We need a post that carries a bench mill's weight from the top sheet of its hollow base down to a rubber foot. Take the underside of the bottom plate as zero. The plate is 0.76 thick, and the flat underside of the top sheet is at 45.5. Both are 304 stainless; the top sheet is 1.5 thick, polished, and must not be pierced. The foot's M5 screw comes up through the plate, reaches 11 mm past its upper face, and must hold foot and plate together. The mill weighs about 30 kg. On an uneven bench two feet may carry it all, so allow 150 N on each. The base may get damp. There are four to a mill, 6,000 a year.

The post fills the space between plate and top sheet, so it is 44.7 long. The top sheet may not be pierced, which leaves welding, and 304 bar welds to it without a rust problem.

It is turned from Ø10 bar: drilled, tapped and parted off. Around the M5 thread the section is π/4 × (10² − 5²) = 59 mm², so 150 N gives only 2.5 MPa. The diameter is there for the wall round the thread and for a weld all round, not for strength in compression.

The thread is 14 deep for a screw that enters 11, so the screw clamps the foot before it runs out of thread. The tap drill goes two pitches further to give the tap room. Both ends have a 0.5 chamfer, which makes a small groove for the weld at the top and removes the burr at the bottom.

CAD program (OpenSCAD, mm):

```openscad
// Foot post, upright. Its lower end, z = 0, stands on the bottom plate's upper face, 0.76 above the plate's underside.

$fn = 96;

LEAD_IN = 0.5;
PITCH = [[2.5, 0.45], [3, 0.5], [4, 0.7], [5, 0.8], [6, 1], [8, 1.25], [12, 1.75]];  // metric coarse
BASE_H = 47;
BASE_T = 1.52;
PLATE_T = 0.76;
POST_D = 10;
POST_H = BASE_H - BASE_T - PLATE_T;
POST_THREAD = 14;
eps = 0.01;

// A blind thread, up from z = 0; the tap drill runs two pitches further.
module tapped_hole(size, depth) {
    pitch = lookup(size, PITCH);
    translate([0, 0, -eps])
        cylinder(d = size, h = depth + eps);
    translate([0, 0, -eps])
        cylinder(d = round((size - pitch) * 10) / 10, h = depth + 2 * pitch + eps);
}

// A standing cylinder with both rims chamfered.
module chamfered_cylinder(d, h, c) {
    rotate_extrude()
        polygon([
            [0, 0], [d / 2 - c, 0], [d / 2, c],
            [d / 2, h - c], [d / 2 - c, h], [0, h]
        ]);
}

module post() {
    difference() {
        chamfered_cylinder(POST_D, POST_H, LEAD_IN);
        tapped_hole(5, POST_THREAD);
    }
}

post();
```
